The fuses of a rover are reached from above, through an opening in its deck 112 mm across and 84 mm lengthwise, and this one needs a lid that sheds rain. Around the opening lies closed-cell foam 1.5 mm thick, to be squeezed to 1 mm. M3 nuts are set in the deck 66 mm to either side of the opening's centre and 48 mm ahead of and behind it; on each lies a 10 mm washer, 1 mm thick, that stops the lid. Behind the opening a cable grommet begins 60 mm from the centre. People lean on the deck, so allow 100 N from a hand in the middle. One lid a year.

It is a flat plate of 148 × 112 mm, laser-cut from 2 mm 5052 and powder coated. That laps the opening by 18 mm at the sides and 14 mm front and rear, so the foam gets a broad bed, and each screw with its washer lies inside the foam's outline. At the rear it ends 56 mm from the centre, 4 mm short of the grommet.

The washers set the squeeze, so the lid needs no step or rim of its own, and nobody can crush the foam by overtightening.

A hand's 100 N between screws 132 mm apart bends it with 3,300 N mm. Over the 112 mm width at 2 mm thickness that is 44 MPa, and it springs back. The corners are rounded to 6 mm and the four holes are 3.4 mm.

The model, in FreeCAD:

```python
"""Deck lid."""

import FreeCAD as App
import Part
from FreeCAD import Vector

CLEAR = {3: 3.4, 4: 4.5, 5: 5.5, 6: 6.6}


def both(*values):
    return [s * v for v in values for s in (-1, 1)]


def grid(xs, ys, zs):
    return [(x, y, z) for x in xs for y in ys for z in zs]


PANEL_T = 2
DECK_LID = (148, 112)
DECK_LID_SCREWS = grid(both(66), both(48), [0])


def make_deck_lid():
    w, h = DECK_LID
    lid = Part.makeBox(w, h, PANEL_T, Vector(-w / 2, -h / 2, 0))
    corners = [e for e in lid.Edges if e.BoundBox.ZLength > PANEL_T / 2]
    lid = lid.makeFillet(6, corners)
    holes = [Part.makeCylinder(CLEAR[3] / 2, PANEL_T + 2, Vector(x, y, z - 1)) for x, y, z in DECK_LID_SCREWS]
    return lid.cut(holes)


result = make_deck_lid()
Part.show(result)
```
